In the near side of a robot's wrist, a belt pulley drives a mitre gear. This shaft joins the two, and we need 400 a year.

Measure from the point where the axes of the mitre pair cross; plus is toward the belt.
- Bearing 688, bore 8: −16 to −11.
- Mitre gear: 18 teeth of module 1.25, bore 8 with a 3 mm keyway, back of its hub at 22.4. It is fixed by its own set screw at 17.8, and a shim behind it sets the mesh.
- Bearing 608, bore 8: 23 to 30. It takes the gear's thrust through that shim.
- Spacer for a seal: 30 to 34.5, slipped on.
- Pulley: 34.5 to 52, bore 8 with a 3 mm keyway, belt's middle and its own set screw at 44.
- Free room: −17 to 55.

Peak torque is 5.5 N m. Allow 450 N across the shaft at the belt.

Every neighbour has an 8 mm bore, and the thrust goes from gear through shim to bearing without touching the shaft. So the shaft needs no shoulder. It is a plain C45 bar, faced, chamfered and ground centreless to 8.01 from end to end, which makes the two bearing seats truly in line.

It is 68 long, from −16 to 52. Two seats take 3 × 3 × 10 keys, 1.8 deep: one under the mitre gear, centred at 16, and one under the pulley at 43. The set screws of gear and pulley bear on the keys and leave the ground surface alone.

The weakest place is the gear's keyseat. At the peak, with belt and mesh pulling opposite ways, they bend the shaft there with about 9 N m over 37 mm³, and 5.5 N m twists it over 87 mm³. Together that is some 270 MPa, against a yield of about 340 for C45; fatigue is to be tested.

CAD program (OpenSCAD, mm):

```openscad
// J6 input shaft. z = 0 is the wrist's centre; the axes of the mitre pair cross at z = 46, and plus is toward the belt.

$fn = 96;

END_CHAMFER = 0.3;
SEAT = 0.01;  // the two bearings' interference on the shaft, m5; they have C3 clearance for it
KEY = [3, 1.2];  // DIN 6885 A, for this shaft: width, height over the shaft
B688 = [8, 16, 5];
WRIST_BELT_Y = 90;
EAR_OUT = 63;
J6_MODULE = 1;
J6_GEAR_TEETH = 75;
J6_PINION_TEETH = 17;
J6_CENTRES = J6_MODULE * (J6_GEAR_TEETH + J6_PINION_TEETH) / 2;
WRIST_NEAR_BORE = [[32, 28]];
SHAFT_D = 8;
SHAFT_END = 98;
// the keys' length, and the middle of each: the pulley's from z = 0, the gear's from where the mitre axes cross
KEY_LONG = 10;
PULLEY_KEY = WRIST_BELT_Y - 1;
MITRE_KEY = 16;

JOURNAL = SHAFT_D + SEAT;
J6_NOSE = EAR_OUT - WRIST_NEAR_BORE[0][1] - B688[2];
J6_SHAFT_KEYS = [J6_CENTRES + MITRE_KEY, PULLEY_KEY];

// A plain round bar from z0 to z1, with both ends chamfered.
module turned(d, z0, z1, edge) {
    r = d / 2;
    rotate_extrude()
        polygon([
            [0, z0], [r - edge, z0], [r, z0 + edge],
            [r, z1 - edge], [r - edge, z1], [0, z1]
        ]);
}

function key_top(shaft) = shaft / 2 + KEY[1];

// The seat of a key on the +x side of the shaft, with its middle at z.
module keyseat(z) {
    translate([key_top(SHAFT_D) - KEY[0], 0, z])
        rotate([90, 0, 90])
            linear_extrude(height = SHAFT_D)
                hull()
                    for (side = [-1, 1])
                        translate([0, side * (KEY_LONG - KEY[0]) / 2])
                            circle(d = KEY[0]);
}

difference() {
    turned(JOURNAL, J6_NOSE, SHAFT_END, END_CHAMFER);
    for (z = J6_SHAFT_KEYS)
        keyseat(z);
}
```
